- Catches molten indium dripping from the rim of a 300 °C plate and sheds it outward into a trough. It covers the right half of each long side; 40 a year.
- Datum: x from the table's middle to the right, y outward from the frame's face, z up from the bed.
- Seat: a pan flange at y 0, 25 high, with M5 threads at x 50, 1000 and 1950, z 12.
- The rim ends at y 0 in a drip lip 4 wide, underside at z 90. Behind the lip is a groove 24 wide, its roof at z 100. Levelling moves the plate 3 up or down; heat moves the lip 4 outward.
- No indium may run inward to the electrics, or touch copper, zinc or paint.
- The left half starts at x -1, and tape covers the gap from y 0 outward. The end band meets this one in a 45° mitre at x 2000; an M5 corner screw comes in from outside at x 2003, z 63.5.
- It must come off with the plate in place. There are 25 free below the seat.

The indium must stay clean and must not creep inward, so I use brushed 304 sheet, 1.5 thick, laser-cut and folded four times.

The top falls from z 85 at y -8 to z 78 at y 25. That is 12°, so metal runs outward. The hot lip reaches y 4, which leaves 21 of slope beyond the drip.

Behind the lip the sheet turns up to z 97. With the plate at its highest, the upstand still overlaps the lip by 4; at its lowest, it just reaches the groove's roof. Dropped by 11, the upstand passes under even the lowest lip, so the band comes off with the plate in place.

The front wall goes down to z 25 and the sheet returns to a foot on the pan's flange. The inner end stops 1 short of the middle. The outer mitre isn't sealed and has to be tested. The front wall takes a clinch nut for the corner screw.

The part in CadQuery (millimetres):

```python
"""Band right, seen from outside the table. Here x runs from the table's middle to the left, against the brief's,
so the part lies at negative x; y and z are the brief's."""

import math
import cadquery as cq

LENGTH = 4000
SHEET, FOLD_R = 1.5, 3  # thickness, and the inside radius of all four folds
BAND_OUT, BAND_LOW, BAND_HIGH = 25, 25, 78
BAND_TUCK, BAND_ROOT, BAND_TOP = 8, 85, 97  # an upstand behind the plate's drip lip; the jacks have 3 of room each way
BAND = [(SHEET, 0), (SHEET, BAND_LOW), (BAND_OUT, BAND_LOW), (BAND_OUT, BAND_HIGH), (-BAND_TUCK, BAND_ROOT), (-BAND_TUCK, BAND_TOP)]
BAND_SCREW_X = (50, 1000, 1950)
BAND_SCREW_H = 12
CLEAT_MID = 63.5
CLEAT_SCREW_OUT = 3
SEAM = 1
BAND_HOLE = 6.5
CLINCH = {4: (5.4, 7.9, 2), 5: (6.4, 8.7, 2), 6: (8.7, 11, 4)}


def legs_of(path, t, r):
    """The flat legs of a folded section as (start, end, normal, degrees of the bend that follows).
    path is one face of the sheet in (y, z); the metal lies to its left; r is the inside radius."""
    points = [cq.Vector(0, *p) for p in path]
    ways = [(b - a).normalized() for a, b in zip(points, points[1:])]
    turns = [0, *(math.atan2(u.cross(v).x, u.dot(v)) for u, v in zip(ways, ways[1:])), 0]
    setback = [(r + t if a > 0 else r) * math.tan(abs(a) / 2) for a in turns]
    return [(points[i] + way * setback[i], points[i + 1] - way * setback[i + 1], cq.Vector(0, -way.z, way.y), math.degrees(turns[i + 1]))
            for i, way in enumerate(ways)]


def leg_ends(span, mitres, point, normal, t):
    """Where a leg begins and ends along X at a point of its section; a mitred end runs out at 45 degrees with y."""
    out = min(point.y, point.y + normal.y * t)
    return span[0] - mitres[0] * out, span[1] + mitres[1] * out


def folded(path, t, span, mitres, r):
    """Sheet folded about lines along X."""
    legs = legs_of(path, t, r)
    pieces = []
    for i, (a, b, normal, turn) in enumerate(legs):
        (a0, a1), (b0, b1) = (leg_ends(span, mitres, p, normal, t) for p in (a, b))
        length = (b - a).Length
        pieces.append(
            cq.Workplane(cq.Plane(origin=a, xDir=(1, 0, 0), normal=normal))
            .polyline([(a0, 0), (a1, 0), (b1, length), (b0, length)])
            .close()
            .extrude(t)
        )
        if turn:
            c0, c1 = leg_ends(span, mitres, legs[i + 1][0], legs[i + 1][2], t)
            x0, x1 = max(b0, c0), min(b1, c1)
            centre = -(r + t) if turn > 0 else r
            pieces.append(
                cq.Workplane(cq.Plane(origin=b, xDir=(1, 0, 0), normal=(b - a).normalized()))
                .polyline([(x0, 0), (x1, 0), (x1, -t), (x0, -t)])
                .close()
                .revolve(abs(turn), (0, centre, 0), (math.copysign(1, turn), centre, 0))
            )
    sheet = pieces[0]
    for piece in pieces[1:]:
        sheet = sheet.union(piece)
    return sheet


def make_band_left():
    screw_holes = (
        cq.Workplane("XZ", origin=(0, SHEET, 0))
        .pushPoints([(x, BAND_SCREW_H) for x in BAND_SCREW_X])
        .circle(BAND_HOLE / 2)
        .extrude(SHEET)
    )
    clinch_hole = (
        cq.Workplane("XZ", origin=(0, BAND_OUT, 0))
        .center(LENGTH / 2 + CLEAT_SCREW_OUT, CLEAT_MID)
        .circle(CLINCH[5][0] / 2)
        .extrude(SHEET)
    )
    return folded(BAND, SHEET, (SEAM, LENGTH / 2), (0, 1), FOLD_R).cut(screw_holes).cut(clinch_hole)


result = make_band_left().mirror("YZ")
```
